- Guides a hand-pushed roller cutter along a sheet folder, on top of the clamping beam's nose. It must offer our 56 mm guide profile, which the cutter already fits: two round beads on 52 mm centres, with low ribs between.
- Positions are behind and above the bend line.
- Seat: a steel bar, 2,780 mm long, sloping up to the rear at 29 degrees; its top is 10.6 mm above at 43 mm behind.
- Fixing: seven M5 screws from below, 400 mm apart and square to the bar; their line leaves its top 81.8 mm behind. Their thin nuts are 8 mm across flats and can't be reached with a spanner.
- In front, the blade's raised part ends 38.5 mm behind, 13.65 mm above.
- Room: a full fold brings the sheet down to a plane rising at 30 degrees from the bend line.
- Sheets are up to 2,500 mm long. The folding load doesn't pass through this part.
- Damp air; 300 a year.

The cutter settles the top of the section, which is that of your own 56 mm profile. Below it, the front reaches 9 mm further down the slope and is shaped to this blade and this slope. So the track is an extrusion of its own, in 6063-T6, and needs a new die.

The body is 10 mm deep. Lying at 29 degrees, both beads stay just under 29 degrees as seen from the bend line, so a fully folded sheet clears them.

The hollow section has a 3 mm top and a 2 mm floor. Between its hollows runs a slot 8.4 mm wide, open below by 5.5 mm. The M5 nuts slide in from the end and can't turn there, so the screws are tightened from below and the running surface has no holes.

At 2,790 mm the track runs 145 mm past the longest sheet at each end, where the cutter can start and finish. Dark grey anodising, 20 microns thick, protects it from damp without filling the profile as a thick coat would.

The part in build123d (millimetres):

```python
"""Cutter track. A hollow extrusion; a roller cutter runs between the beads of its ribbed top."""

from math import cos, radians, sin, tan
from build123d import *

TABLE_H = -1.5  # the table that the sheet lies on, from the bend line
CLEARANCE = {4: 4.5, 5: 5.5, 6: 6.6, 8: 9, 10: 11, 16: 17, 18: 19}
NOSE_LENGTH = 2790
NOSE_H = TABLE_H + 0.15
BLADE_T = 15
TRACK_LIP, TRACK_SLOPE, TRACK_W = (42, 21.5), 29, 56
TRACK_RIBS, TRACK_RIB_START, TRACK_RIB_PITCH, TRACK_RIB_W, TRACK_RIB_HEIGHT = 6, 16, 4, 2, 1.2
TRACK_BEADS, TRACK_BEAD_R = (1, 53), 1.5
TRACK_DEPTH, TRACK_WALL, TRACK_FLOOR, TRACK_FRONT = 10, 3, 2, 39
TRACK_HOLLOWS, TRACK_HOLLOW_R = ((1, 33), (47, 53)), 2  # from and to, up the slope
TRACK_SCREW_AT = 40
TRACK_THREAD = 5
TRACK_SLOT_W = 8.4


def polar(origin, length, angle):
    """The point at that length and angle from origin, in a plane."""
    return origin[0] + length * cos(radians(angle)), origin[1] + length * sin(radians(angle))


def track_section():
    slope = Location(TRACK_LIP, TRACK_SLOPE)
    crest = polar(TRACK_LIP, TRACK_W, TRACK_SLOPE)
    heel = polar(crest, TRACK_DEPTH, TRACK_SLOPE - 90)
    toe = (TRACK_FRONT, heel[1] - (heel[0] - TRACK_FRONT) * tan(radians(TRACK_SLOPE)))
    room, under_top = TRACK_DEPTH - TRACK_WALL - TRACK_FLOOR, (Align.CENTER, Align.MAX)
    with BuildSketch() as section:
        Polygon(toe, heel, crest, TRACK_LIP, (TRACK_FRONT, NOSE_H + BLADE_T), align=None)
        with Locations(slope):
            with Locations([(TRACK_RIB_START + k * TRACK_RIB_PITCH, 0) for k in range(TRACK_RIBS)]):
                Rectangle(TRACK_RIB_W, 2 * TRACK_RIB_HEIGHT)
            with Locations([(at, 0) for at in TRACK_BEADS]):
                Circle(TRACK_BEAD_R)
            for start, end in TRACK_HOLLOWS:
                with Locations(((start + end) / 2, -TRACK_WALL)):
                    RectangleRounded(end - start, room, TRACK_HOLLOW_R, align=under_top, mode=Mode.SUBTRACT)
            with Locations((TRACK_SCREW_AT, -TRACK_WALL)):
                Rectangle(TRACK_SLOT_W, room, align=under_top, mode=Mode.SUBTRACT)
                Rectangle(CLEARANCE[TRACK_THREAD], TRACK_DEPTH, align=under_top, mode=Mode.SUBTRACT)
    return section.sketch


with BuildPart() as track:
    extrude(Plane.YZ * track_section(), amount=NOSE_LENGTH / 2, both=True)

result = track.part
```
